This rod joins an air piston to the moving tool plate. Count in mm from its front end, which rests in a 10.5 wide seat, 2 deep, in the plate. An M6 screw enters 12.5 there.

The rear end rests on a shoulder in the piston at 55.5, inside a 10 mm bore 3.9 long, where an M5 screw enters 9.9. Between them the rod runs in a 10 mm bronze bush and a 10 x 14 seal with wiper. Both are fitted from the piston end. With the plate fully back, the cap that holds them begins at 7.2. In the piston's bore an O-ring, in a groove from 52.5 to 54.5, seals on the rod.

The rod must be held against turning while the screws are tightened. It pushes 491 N and is pulled by up to 1,600 N at the stops. Separate guides carry all side load, and the rod must not take it from them; their play is about 0.066. Make 4,000 a year, for -20 to 80 °C.

The seal needs a smooth surface that won't rust, so the rod is stainless 303, turned, ground and polished. It is 9.92 mm across. Its 0.08 mm of play in the bush is more than the guides have at mid-tolerance, so they meet the side load first.

Two flats, 9 mm apart, take a spanner. They run 6.5 mm from the front end, so 4.5 mm is free behind the plate, and they stop 0.7 mm short of the cap. The seal goes on from the other end and never crosses them. Both ends taper by 0.4 mm over 1.1 mm, which leads the seal and O-ring on.

The threads are M6, 15 mm deep, and M5, 12 mm deep, so neither screw bottoms. The weakest length is beside the M6 thread, where the flats leave about 46 mm²: 1,600 / 46 = 35 N/mm².

The model, in CadQuery:

```python
"""Piston rod."""

import math
import cadquery as cq

STROKE = 25
OUT = 13
M5 = {"d": 5, "pitch": 0.8, "core": 4.2, "mouth": 6.2}
M6 = {"d": 6, "pitch": 1, "core": 5.1, "mouth": 6.6}
DRILL_POINT = 140
YOKE_T = 12
YOKE_GAP = 2  # to the body when retracted
ROD_SEAT_DEPTH = 2
ROD_D = 10
ROD_PLAY = 0.08  # more than the guides have, so that they take the side load
ROD_LEAD_L, ROD_LEAD = 1.1, 0.4  # 20 degree lead-in for the seals
ROD_FLATS, ROD_FLATS_L = 9, 6.5  # a 9 mm spanner has 4.5 of them behind the yoke
YOKE_THREAD, YOKE_DRILL = 15, 17.5
PISTON_THREAD, PISTON_DRILL = 12, 14
PISTON_L = 13
PISTON_SEAT_DEPTH = 5.5
PAD_PROUD = 1.5
CHAMBER_FRONT = 19.5
CHAMBER_REAR = CHAMBER_FRONT + STROKE + PISTON_L + 2 * PAD_PROUD
YOKE_AT = -YOKE_GAP - OUT - YOKE_T
RODS_AT = YOKE_AT + YOKE_T - ROD_SEAT_DEPTH
PISTON_AT = CHAMBER_REAR - PAD_PROUD - PISTON_L - OUT
ROD_L = PISTON_AT + PISTON_SEAT_DEPTH - RODS_AT
SIDES = (-1, 1)


def point_length(d):
    return d / 2 / math.tan(math.radians(DRILL_POINT / 2))


def tapped_hole(size, thread_depth, drill_depth):
    """A drilled and threaded hole down from the origin, with a 45 degree lead-in."""
    thread_r, core_r, mouth_r = size["d"] / 2, size["core"] / 2, size["mouth"] / 2
    return (
        cq.Workplane("XZ")
        .polyline([
            (0, 0),
            (mouth_r, 0),
            (thread_r, thread_r - mouth_r),
            (thread_r, -thread_depth),
            (core_r, -thread_depth),
            (core_r, -drill_depth),
            (0, -drill_depth - point_length(size["core"])),
        ])
        .close()
        .revolve(360, (0, 0, 0), (0, 1, 0))
    )


r = (ROD_D - ROD_PLAY) / 2
rod = (
    cq.Workplane("XZ")
    .polyline([(0, 0), (0, -ROD_L), (r - ROD_LEAD, -ROD_L), (r, ROD_LEAD_L - ROD_L), (r, -ROD_LEAD_L), (r - ROD_LEAD, 0)])
    .close()
    .revolve(360, (0, 0, 0), (0, 1, 0))
)
rod = rod.cut(tapped_hole(M6, YOKE_THREAD, YOKE_DRILL))
rod = rod.cut(
    tapped_hole(M5, PISTON_THREAD, PISTON_DRILL)
    .rotate((0, 0, 0), (1, 0, 0), 180)
    .translate((0, 0, -ROD_L))
)
flats = (
    cq.Workplane("XY")
    .pushPoints([(side * (ROD_FLATS + ROD_D) / 2, 0) for side in SIDES])
    .rect(ROD_D, ROD_D)
    .extrude(-ROD_FLATS_L)
)
rod = rod.cut(flats)

result = rod
```
